A pool robot rolls on its four brush rollers and must climb wet tiles. Each roller needs a band that grips where the plastic fins beside it would slide.

- The band sits on a tube that grows from 62.1 to 62.7 mm in diameter over the band's length. Four lengthwise ribs, 0.8 mm high, stand on the tube.
- Brush skins on both sides leave a gap of 34 mm and run at a radius of 53 mm. The band must touch the floor with them.
- On a wall the robot weighs about 3 N under water, and about 3.8 N presses it to the tiles, shared by four bands.
- It must add no lift.
- It turns with the tube at 46 rpm, in chlorinated water.
- 24,000 a year, as a wearing part.

Three newtons of weight on 3.8 N of pressing force needs a friction coefficient of 0.8, which rules out hard plastic on wet tiles. I choose open-cell PVA sponge. It is soft when wet and moulds itself to the joints, and because its cells flood it gives no lift. The grip on real, slimy tiles is to be tested.

The shape is a plain ring, so it is sawn from tube and needs no mould. Outside it is 106 mm, level with the fins, and it is 34 mm long to fill the gap between the skins.

The bore is 60 mm, 2 to 3 mm less than the tube. The ring therefore stretches over the tube, and the four ribs bite into it and carry the drive without glue. The price is that a worn ring can only be slid off the end of the tube, so the roller has to come out.

The part in CadQuery (millimetres):

```python
"""Grip ring."""

import cadquery as cq

BRUSH_R = 53
RING_FROM = 110
RING_TO = 144
RING_BORE = 60


def make_grip_ring():
    return (
        cq.Workplane("XY")
        .circle(BRUSH_R)
        .circle(RING_BORE / 2)
        .extrude(RING_TO - RING_FROM)
    )


result = make_grip_ring()
```
